Background: a steel worm closes a gripper finger by turning its crank. This toothed part sits in the crank and takes the worm's drive. Datum: the crank's pivot.

Requirements:
- Worm: one right-hand start, module 1.25, 20° flanks, reference radius 8.5 mm, thread 14 mm long. Its upright axis passes 26 mm from the pivot.
- Ratio 28:1; backlash about 0.15 mm.
- Swing: 44.5° from open to shut, plus 1° past open. Closing brings the teeth above the pivot's level down to the worm.
- With the finger open, a tooth's centre points level at the worm.
- Crank: slot 10.4 mm wide, with 6.4 mm of depth beyond the pivot; a 7 mm bush at the pivot; a 3 mm pin at radius 8 mm, 7.4° above the line to the worm when open.
- Casing room: radius 20 mm.
- Torque: 10 Nm.
- 60 a year.

A 28:1 ratio with one start means a 28-tooth wheel, 17.5 mm in pitch radius. Only part of it ever meets the worm. The swing covers 3.5 teeth and the worm's thread another 3.6, so seven teeth are enough and the rest is cut away.

At 10 Nm the teeth carry 10 / 0.0175 = 571 N. A straight-cut wheel would touch the worm at points, so I hollow the rim to wrap round it and spread the load along lines. Phosphor bronze runs well against steel.

The blank is turned, 10 mm thick and 19.5 mm in outer radius. The gaps are milled one by one on a dividing head, because a special hob would not pay at 60 a year. The hub has a 6 mm radius round the 7 mm bush, and the web takes the 3 mm pin that sets the teeth to the crank.

CAD program (FreeCAD, mm):

```python
"""Right sector. A throated wheel, which wraps the worm and bears on it along lines. Its gaps are milled one by one instead of hobbed"""

import math
import FreeCAD as App
import Part
from FreeCAD import Vector

PIN_FIT = 0.015
PIN_D = 3
CRANK_PIVOT = (26, 55)
FINGER_L = 100
CRANK_L = 34
OUTER_L = 84
FINGER_OPEN = 45.5
BAR_T = 10
BAR_R = 6
BUSH_D = 7
KEY_PIN_R = 8
MODULE = 1.25
WHEEL_TEETH = 28
SECTOR_TEETH = 7
SECTOR_R = 19.5
FILLET_R = 2.1


def cos(angle):
    return math.cos(math.radians(angle))


def sin(angle):
    return math.sin(math.radians(angle))


def polar(r, angle, z=0):
    return Vector(r * cos(angle), r * sin(angle), z)


def corner(a, b, across):
    """The angle between sides a and b of a triangle."""
    return math.degrees(math.acos((a * a + b * b - across * across) / (2 * a * b)))


WHEEL_R, WORM_LEAD = MODULE * WHEEL_TEETH / 2, math.pi * MODULE
WORM_R = CRANK_PIVOT[0] - WHEEL_R
CRANK_OPEN = FINGER_OPEN - corner(CRANK_L, FINGER_L, OUTER_L)


def gap_flank(z, side):
    """One flank of a sector's gap in the plane z, as the worm's thread rolls it out; the gap faces -x, where the worm lies."""
    deepest, slope, points = math.sqrt((WORM_R + 1.25 * MODULE) ** 2 - z * z), math.tan(math.radians(20)), []
    for k in range(7):
        u = deepest + (CRANK_PIVOT[0] - SECTOR_R - 0.5 - deepest) * k / 6
        r = math.hypot(u, z)
        v = side * (WORM_LEAD / 4 - (r - WORM_R) * slope) - WORM_LEAD * math.atan2(z, u) / math.tau
        contact = (WORM_R - u) / (WORM_LEAD * z / r / r / math.tau - side * slope * u / r)
        turn = App.Rotation(Vector(0, 0, 1), math.degrees((contact - v) / WHEEL_R))
        points.append(turn.multVec(Vector(u - CRANK_PIVOT[0], contact, z)))
    return points


def spline(points):
    curve = Part.BSplineCurve()
    curve.interpolate(points)
    return curve.toShape()


def gap_section(z):
    one, other = gap_flank(z, 1), gap_flank(z, -1)
    root = CRANK_PIVOT[0] - math.sqrt((WORM_R + 1.25 * MODULE) ** 2 - z * z) - 0.15
    middle = one[0] + other[0]
    floor = polar(root, math.degrees(math.atan2(middle.y, middle.x)), z)
    return Part.Wire([
        spline(one[::-1]),
        Part.Arc(one[0], floor, other[0]).toShape(),
        spline(other),
        Part.LineSegment(other[-1], one[-1]).toShape(),
    ])


def gap_angles(side):
    """How far each gap is turned from the worm while the finger is open. Side 1 is this sector. Side -1 is for the second finger's sector, across the worm, which the single start meets half a tooth further on."""
    return [(k + (0.5 if side > 0 else 1) - SECTOR_TEETH + 1) * 360 / WHEEL_TEETH for k in range(SECTOR_TEETH + 1)]


def hub_fillet(angle, away):
    """Three points of the fillet between the hub and the web's side at this angle: on the hub, midway, on the side."""
    turn = math.degrees(math.asin(FILLET_R / (BAR_R + FILLET_R)))
    centre = polar(BAR_R + FILLET_R, angle + away * turn)
    return (
        polar(BAR_R, angle + away * turn),
        centre + polar(FILLET_R, angle - away * (135 - turn / 2)),
        polar((BAR_R + FILLET_R) * cos(turn), angle),
    )


def sector_outline(side):
    """What stays of the wheel: the hub, and the toothed arc, whose web takes the crank's key pin."""
    start, *_, end = (180 + angle for angle in gap_angles(side))
    first, last = hub_fillet(start, -1), hub_fillet(end, 1)
    rim = [polar(SECTOR_R + 2, start + (end - start) * k / 3) for k in range(4)]
    web = [first[2], *rim, last[2]]
    edges = [Part.Arc(*first).toShape()]
    edges += [Part.LineSegment(a, b).toShape() for a, b in zip(web, web[1:])]
    edges.append(Part.Arc(*last[::-1]).toShape())
    edges.append(Part.Arc(last[0], polar(-BAR_R, (start + end) / 2), first[0]).toShape())
    return Part.Face(Part.Wire(edges))


side = 1

gap = Part.makeLoft([gap_section((BAR_T / 2 + 0.5) * k / 2) for k in range(-2, 3)], True, False, False, 8)

bottom = Vector(0, 0, -BAR_T / 2)
sector = Part.makeCylinder(SECTOR_R, BAR_T, bottom)
sector = sector.cut([gap.rotated(Vector(0, 0, 0), Vector(0, 0, 1), angle) for angle in gap_angles(side)])
sector = sector.cut(Part.makeTorus(CRANK_PIVOT[0], WORM_R - MODULE))
outline = sector_outline(side).translated(Vector(0, 0, -BAR_T))
sector = sector.common(outline.extrude(Vector(0, 0, 2 * BAR_T)))
sector = sector.cut(Part.makeCylinder(BUSH_D / 2, BAR_T, bottom))
sector = sector.cut(Part.makeCylinder((PIN_D - PIN_FIT) / 2, BAR_T, polar(-KEY_PIN_R, CRANK_OPEN, -BAR_T / 2)))

result = sector.removeSplitter()
Part.show(result)
```
